- Job: hold a 25 mm upright pin beside the elbow of a manipulator arm. Lugs work in pairs with 44 mm between them. One pair anchors a cylinder, the other a steering link.
- Datum: pin centre, y toward the arm. The arm's flat steel cheek is at y = 72 and ends at x = 0, extending toward −x.
- Load per pair: 84 kN from the link, up to 40° either side of x, or 40 kN from the cylinder.
- The cylinder's 75 mm body begins 34 mm from the pin, too wide to pass between the lugs. It swings up to 39° toward the arm.
- The pin's retaining flag takes an M8 screw 34 mm from the pin's centre.
- Number needed: 100 a year, all alike if possible.

One shape serves both pairs; it is turned over for the other side of the arm. It is cut by laser from 10 mm S355 and welded to the cheek.

With 42 kN on each lug, the pin bears at 42,000/(25 × 10) = 168 MPa. The load acts largely along the cheek and 72 mm away from it, so it tries to peel the foot off. I make the foot 165 mm long, running back from x = 0 where there is cheek to weld to, and taper the plate to R30 round the pin.

That radius stays 4 mm short of the cylinder's body. When the cylinder swings inward, the body's corner would still strike a straight front edge, so an R10 hollow is cut there. The M8 thread sits toward the foot, where the plate is wide. The pin hole is bored after welding, in line with its partner.

The model, in CadQuery:

```python
"""Knuckle lug."""

import math
import cadquery as cq

CHEEK_T = 12
LUG_T = 10
FORK_GAP = 112
FORK_W = FORK_GAP + 2 * CHEEK_T
KEEPER_ARM = 34
SIDE_REACH = 140
LUG_R = 30
KNUCKLE_LUG_BASE = (-165, 0)
CAP_HOLLOW = (12, 47, -10)


def polar(r, angle, centre=(0, 0)):
    return centre[0] + r * math.cos(math.radians(angle)), centre[1] + r * math.sin(math.radians(angle))


def outward(first, second):
    """The angle at which a belt's run from one circle (x, y, r) to the next faces out."""
    (x0, y0, r0), (x1, y1, r1) = first, second
    return math.degrees(math.atan2(y1 - y0, x1 - x0) - math.acos((r0 - r1) / math.hypot(x1 - x0, y1 - y0)))


def run(first, second):
    """The ends of a belt's run between circles (x, y, r); r = 0 is a sharp corner, r < 0 a hollow."""
    angle = outward(first, second)
    return [polar(r, angle, (x, y)) for x, y, r in (first, second)]


SIDE_LUG_H = SIDE_REACH - FORK_W / 2
KNUCKLE_LUG_KEEPER = 140
base = KNUCKLE_LUG_BASE
height = SIDE_LUG_H
keeper = KNUCKLE_LUG_KEEPER

eye = (0, 0, LUG_R)
tip, eye_start = run((base[0], height, 0), eye)
eye_end, hollow_start = run(eye, CAP_HOLLOW)
hollow_end, corner = run(CAP_HOLLOW, (base[1], height, 0))

lug = (
    cq.Workplane("XY")
    .moveTo(*corner)
    .lineTo(*tip)
    .lineTo(*eye_start)
    .tangentArcPoint(eye_end, relative=False)
    .lineTo(*hollow_start)
    .tangentArcPoint(hollow_end, relative=False)
    .close()
    .extrude(LUG_T)
)

# The pin's hole, and the M8 hole of its keeper.
result = (
    lug.faces(">Z").workplane(origin=(0, 0, LUG_T))
    .hole(25)
    .faces(">Z").workplane(origin=(0, 0, LUG_T))
    .pushPoints([polar(KEEPER_ARM, keeper)])
    .hole(8)
)
```
